In a robot's base, a cable loop rolls round a post. This cover closes the left half of the drum around it. Datum: the drum's axis, x forward, y left, z up from the floor.

- Inside, a 5 mm plastic liner of 134.5 mm outside radius is bonded to it. The liner reaches down to z = 30.5, and 6 mm foam under it, squeezed to 4.5 mm, seals on the foot.
- Rear: a flat wall at y = 96, with M4 threads at x = -117, z = 66 and 168.
- Front: it meets the opposite cover on the plane y = 0, with M4 screws at x = 143.5, z = 50, 139 and 228.
- The foot's top lies at z = 26. The turning turret's underside lies at z = 250, and 5 mm felt on the cover's top edge must touch it.
- Above z = 206 a lug on the turret sweeps past at 151.5 mm radius, front and sides.
- The load is only the cables' light push. The cover comes off for cable service, in a dusty welding shop.
- 400 a year.

The cover must hold a round shape, seal at the top and come off easily. Bent sheet does this without a mould: 1.5 mm DC01, laser cut, rolled to 136 mm outside radius and painted.

The lower edge at z = 32 clears the foot by 6 mm. The upper edge at 246 leaves 4 mm for the 5 mm felt, which is squeezed by 1 mm.

At the front the sheet turns outward into a seam flange, which also stiffens the edge. It ends at x = 149, 2.5 mm inside the lug's path. At the rear a straight tab lies on the wall and runs back to x = -126. Its outer corner would stand at 159 mm radius, in the way of the lug, so above z = 182 the tab is cut back to x = -105, or 143 mm radius.

The rear holes are 5.5 mm for M4 screws. The cover can shift until the front seam closes, and is then tightened.

CAD program (CadQuery, mm):

```python
"""Left drum cover."""

import math
import cadquery as cq

CLEAR = {3: 3.4, 4: 4.5, 5: 5.5, 6: 6.6, 8: 9, 12: 13, 16: 18}


def polar(radius, angle, x=0, y=0):
    return (x + radius * math.cos(math.radians(angle)), y + radius * math.sin(math.radians(angle)))


DRUM_R, DRUM_T, DRUM_LOW, DRUM_TOP, DRUM_SEAM, DRUM_TAB, DRUM_TAB_TOP, DRUM_NOTCH = 136, 1.5, 32, 246, 149, -126, 182, 21
TRUNK_HALF = 96
DRUM_SCREW_X, DRUM_SCREW_Z, SEAM_SCREW_X, SEAM_SCREW_Z = -117, (66, 168), 143.5, (50, 139, 228)


def drum_line():
    """A drum cover from above: seam flange, rolled shell, rear tab."""
    r, start, end = DRUM_R - DRUM_T / 2, 6, 129
    bend = 1.5 * DRUM_T

    def on_tangent(angle, y):
        return ((r - y * math.sin(math.radians(angle))) / math.cos(math.radians(angle)), y)

    front, rear = on_tangent(start, DRUM_T / 2), on_tangent(end, TRUNK_HALF + DRUM_T / 2)
    # from each corner to the ends of its bend
    front_cut = bend * math.tan(math.radians(90 - start) / 2)
    rear_cut = bend * math.tan(math.radians(end - 90) / 2)
    return (
        cq.Workplane("XY")
        .moveTo(DRUM_SEAM, front[1])
        .lineTo(front[0] + front_cut, front[1])
        .tangentArcPoint(polar(front_cut, start + 90, *front), relative=False)
        .lineTo(*polar(r, start))
        .threePointArc(polar(r, (start + end) / 2), polar(r, end))
        .lineTo(*polar(rear_cut, end - 90, *rear))
        .tangentArcPoint((rear[0] - rear_cut, rear[1]), relative=False)
        .lineTo(DRUM_TAB, rear[1])
        .wire()
    )


cover = (
    cq.Workplane("ZY", origin=(DRUM_SEAM, DRUM_T / 2, 0))
    .center((DRUM_LOW + DRUM_TOP) / 2, 0)
    .rect(DRUM_TOP - DRUM_LOW, DRUM_T)
    .sweep(drum_line(), transition="transformed")
)

notch = (
    cq.Workplane("XY", origin=(DRUM_TAB + DRUM_NOTCH - 20, TRUNK_HALF, DRUM_TAB_TOP))
    .box(40, 10, 100, centered=(True, True, False))
)
tab_holes = (
    cq.Workplane("XZ", origin=(DRUM_SCREW_X, TRUNK_HALF, 0))
    .pushPoints([(0, z) for z in DRUM_SCREW_Z])
    .circle(CLEAR[5] / 2)
    .extrude(-DRUM_T)
)
seam_holes = (
    cq.Workplane("XZ", origin=(SEAM_SCREW_X, 0, 0))
    .pushPoints([(0, z) for z in SEAM_SCREW_Z])
    .circle(CLEAR[4] / 2)
    .extrude(-DRUM_T)
)

result = cover.cut(notch).cut(tab_holes).cut(seam_holes)
```
